Needed: the body of a dry electric thruster for 300 m of sea water (3 MPa), 180 a year. Distances run from the propeller's plane toward the nose.

- Outside diameter 52, which the duct and the mount grip; ends at 44 and 150. The duct's plastic hub covers it up to 70, the mount's plastic sleeve from 75 to 131.
- Motor stator 46 in diameter from 61 to 93, put in from the tail; its windings stand out 3.5 at both ends, up to 43 in diameter. It is bonded in, and must shed its heat: at full load it takes 36 V × 8 A = 288 W and gives 236 W at the shaft, which leaves 52 W.
- Nose bearing 10 × 22 × 6 from 99 to 105; it locates the shaft, and its outer ring is bonded in. Thrust is 70 N both ways, and water pressure pushes the 9.5 mm shaft toward the nose.
- Tail plug 47 and nose plug 46 in diameter, each 9 long, with an O-ring 7 inside the rim and three M3 threads 3 inside it.
- Motor leads pass from the motor to the nose.
- A button anode with an M4 screw sits on the outside at 103.

Heat, pressure and concentric seats all point to one turned tube of 6061-T6, hard anodised. The anode's flat and thread are left bare, since the coating insulates. Around the stator the wall is 3 mm, but duct and mount leave only 5 mm of its length bare to the water, from 70 to 75. The rest of the heat runs along the tube to the bare nose end, from 131 on. Even if all 52 W went that way, from the stator's middle through 54 mm of a section of 462 mm², the drop would be 52 × 0.054 / (167 × 0.000462) = 36 K. The 3100 mm² of bare tube there add 52 / (1000 × 0.0031) = 17 K, at 1000 W/m²K in moving water. In water of 25 °C the stator's seat then stays under 80 °C, well below the 130 °C of common winding insulation. At the wider tail bore the wall is 2.5 mm, and hoop stress is 3 × 52 / (2 × 2.5) = 31 MPa.

The bores step down from the tail, so the stator and then the shaft with its bearings go in from one end. The tail bore is 47 and the stator's seat 46.05; the stator passes the O-ring's land without scratching it. It stops on a shoulder at 93, behind which a bore of 43.6 clears the windings.

A web holds the nose bearing, with a lip of 18 on the nose side. Pressure on the shaft is 3 × 71 = 213 N toward that lip, more than the 70 N of reverse thrust, so at full depth the bearing stays seated. Above about 100 m, where the pressure is under 70 / 71 = 1 MPa, reverse thrust can outdo it, and the adhesive holds the outer ring. Over π × 22 × 6 = 415 mm² it bears 70 / 415 = 0.17 MPa, which is little for a retaining compound. An 8 mm hole in the web passes the leads.

Both mouths are 0.8 wider over the screw holes, so the O-rings don't drag across their edges.

The part in CadQuery (millimetres):

```python
"""Thruster pod."""

import cadquery as cq

POD_D, POD_BORE, POD_Z = 52, 46, (44, 150)  # z from the propeller's plane toward the nose
TAIL_BORE = 47  # wider than the stator, which passes the tail plug's sealing land without touching it
THRUSTER_STACK, THRUSTER_STACK_Z = 32, 61
NOSE_BEARING_Z = 99
SPOT_FACE = (11, 0.8)
SADDLE_Z = NOSE_BEARING_Z + 4
BUSH_D = 8  # hole for the bush that guards the motor leads
MOTOR_D = 46
WINDING_ROOM = 43.6
SEAT = 0.02
RING_IN = 7
SCREW_IN = 3
SLIP = 0.05
RELIEF, RAMP = 0.8, 1.1  # a plug's bore is wider as far as its screw holes go, and squeezes the O-ring on a 20 degree ramp behind them
PITCH = {2: 0.4, 3: 0.5, 4: 0.7, 5: 0.8, 6: 1, 8: 1.25, 10: 1}  # coarse threads, but M10 x 1
CLEAR = {2: 2.4, 3: 3.4, 4: 4.5, 5: 5.5, 6: 6.6, 8: 9}
EDGE = 0.4


def mouth(bore, z, way=1):
    """Corners of a plug's bore from the O-ring's seat to the rim at z; the bore lies toward -z if way is 1."""
    seat = RING_IN - 1
    return [(bore, z - way * seat), (bore + RELIEF, z - way * (seat - RAMP)), (bore + RELIEF, z)]


def drilled(place, d, depth):
    return place.circle(d / 2).extrude(-depth)


def tapped(place, m, depth):
    """A blind thread, with its core hole two pitches deeper."""
    core = drilled(place, round(m - PITCH[m], 2), depth + 2 * PITCH[m])
    return drilled(place, m, depth).union(core)


POD_BUSH = cq.Workplane("XY", origin=(0, 17.5, NOSE_BEARING_Z + 8))
POD_ANODE = cq.Workplane("XZ", origin=(0, -POD_D / 2, SADDLE_Z))

(z0, z1), seat = POD_Z, THRUSTER_STACK_Z + THRUSTER_STACK

# half section, as (diameter, z)
corners = [
    *mouth(TAIL_BORE, z0, -1),
    (POD_D, z0),
    (POD_D, z1),
    *mouth(POD_BORE, z1)[::-1],
    (POD_BORE, NOSE_BEARING_Z + 8),
    (18, NOSE_BEARING_Z + 8),
    (18, NOSE_BEARING_Z + 6),
    (22 + SEAT, NOSE_BEARING_Z + 6),
    (22 + SEAT, NOSE_BEARING_Z),
    (WINDING_ROOM, NOSE_BEARING_Z),
    (WINDING_ROOM, seat),
    (MOTOR_D + SLIP, seat),
    (MOTOR_D + SLIP, THRUSTER_STACK_Z - 1),
    (TAIL_BORE, THRUSTER_STACK_Z - 3),
]

# square outside corners, which are broken
broken = [
    (TAIL_BORE + RELIEF, z0),
    (POD_D, z0),
    (POD_D, z1),
    (POD_BORE + RELIEF, z1),
    (18, NOSE_BEARING_Z + 8),
    (18, NOSE_BEARING_Z + 6),
    (22 + SEAT, NOSE_BEARING_Z),
    (WINDING_ROOM, seat),
]

pod = (
    cq.Workplane("XZ")
    .polyline([(d / 2, z) for d, z in corners])
    .close()
    .revolve(360, (0, 0), (0, 1))
    .edges("%CIRCLE")
    .filter(lambda e: any(abs(2 * e.radius() - d) < 0.01 and abs(e.Center().z - z) < 0.01 for d, z in broken))
    .chamfer(EDGE)
)

for z in (z0 + SCREW_IN, z1 - SCREW_IN):
    screw = drilled(cq.Workplane("YZ", origin=(POD_D / 2, 0, z)), CLEAR[3], 4)
    for angle in (0, 120, 240):
        pod = pod.cut(screw.rotate((0, 0, 0), (0, 0, 1), angle))

pod = pod.cut(drilled(POD_BUSH, BUSH_D, 8))  # motor leads
pod = pod.cut(drilled(POD_ANODE, *SPOT_FACE)).cut(tapped(POD_ANODE, 4, 7))

result = pod
```
